Please design the deck that carries the battery of our serving robot. The pack is 300 x 150 x 55 mm, weighs 4.5 kg and slides in from the rear along x. Assume 3 g over a sill.

Datum is the robot's axis. The deck rests on two steel bridges at x = ±175, each 70 mm long in x, with a flat top 120 mm wide that can be tapped. Four nuts stand up from each top, Ø11 and 4 mm high, at 24 mm either way from its middle. Two straps over the pack stand at x = -120 and 20, with M4 screws at y = ±89. Two angle brackets at its rear take M5 screws at x = 126, y = ±87.

Below, the motor driver ends 14 mm under the deck. Its plugs lie between x = 64 and 100, within y = ±59, and must be reachable with the pack out. Ø30 springs stand at x = 55, y = ±124. Yearly need: 200.

The pack has to slide, so the top must be free of anything that catches. I take a flat plate of 5 mm aluminium 5052, laser cut and tapped, 420 x 196 mm. The 5 mm buries the 4 mm nuts, which stand in Ø13 holes. The outer two holes at each end, at x = ±199, reach 205.5. They would break through the ends of a 410 mm plate by 0.5 mm, and leave sharp points where the pack and the hands go in. At 420 mm the plate ends level with the bridges and keeps 4.5 mm of metal outside these holes. Four M5 screws into the bridges, at y = ±48, are countersunk flush.

A window of 180 x 124 mm, centred at x = 30, lets a hand down to the driver's plugs. It leaves a 36 mm band on each side, and these carry the pack. At 3 g that is 132 N; taken in the middle of 350 mm it gives 11.6 N m. Less the two strap holes, the bands are 64 mm wide together, so the stress is 11,600 / 267 = 43 MPa, far below the sheet's yield.

The sides end 11 mm short of the springs. The threads for straps and brackets are cut straight into the plate.

The model, in FreeCAD:

```python
"""Battery deck."""

import FreeCAD as App
import Part
from FreeCAD import Vector

DECK = 5
BRACKET_HOLE = 24
CLEAR = {3: 3.4, 4: 4.5, 5: 5.5, 6: 6.6, 8: 9}      # ISO 273, medium
CLINCH = {4: (5.4, 7.9, 2), 6: (8.7, 11, 4)}        # self-clinching nuts: hole, body, height
SINK = 2.24                 # ISO 10642 head over thread
CASTOR_X = 175
CASTOR_HOLES = 48
BATTERY = (300, 150, 55)
BATTERY_EAR_Y = 87
BATTERY_DECK, DECK_WINDOW, DECK_WINDOW_X, DECK_SCREW_Y = (420, 196), (180, 124), 30, 48      # it ends level with the bridges, 4.5 mm outside the nuts' holes
STRAP_XS = (-120, 20)
STRAP_SCREW_Y = 89


def corners(dx, dy, at=(0, 0)):
    return [(at[0] + i * dx / 2, at[1] + j * dy / 2) for i in (-1, 1) for j in (-1, 1)]


STRAP_SCREWS = [(x, side * STRAP_SCREW_Y) for x in STRAP_XS for side in (-1, 1)]
CASTOR_SCREWS = [at for x in (-CASTOR_X, CASTOR_X) for at in corners(CASTOR_HOLES, CASTOR_HOLES, (x, 0))]
DECK_SCREWS = corners(2 * CASTOR_X, 2 * DECK_SCREW_Y)
BATTERY_BRACKET_SCREWS = [(BATTERY[0] / 2 - BRACKET_HOLE, side * BATTERY_EAR_Y) for side in (-1, 1)]


def rounded_plate(dx, dy, radius, x=0):
    plate = Part.makeBox(dx, dy, DECK, Vector(x - dx / 2, -dy / 2, 0))
    upright = [e for e in plate.Edges if abs(e.CenterOfMass.z - DECK / 2) < 0.01]
    return plate.makeFillet(radius, upright)


def make_battery_deck():
    """Lies on both castor bridges, over their nuts. With the battery out, a hand reaches the driver's plugs through its window."""
    deck = rounded_plate(*BATTERY_DECK, 20)
    cuts = [rounded_plate(*DECK_WINDOW, 15, x=DECK_WINDOW_X)]
    for places, d in ((CASTOR_SCREWS, CLINCH[6][1] + 2), (BATTERY_BRACKET_SCREWS, 5), (STRAP_SCREWS, 4), (DECK_SCREWS, CLEAR[5])):
        for x, y in places:
            cuts.append(Part.makeCylinder(d / 2, DECK, Vector(x, y, 0)))
    deck = deck.cut(cuts)
    hole, head = CLEAR[5] / 2, 2.5 * SINK
    depth = head - hole     # 90 degree countersink
    sinks = [Part.makeCone(hole, head, depth, Vector(x, y, DECK - depth)) for x, y in DECK_SCREWS]
    return deck.cut(sinks)


result = make_battery_deck()
Part.show(result)
```
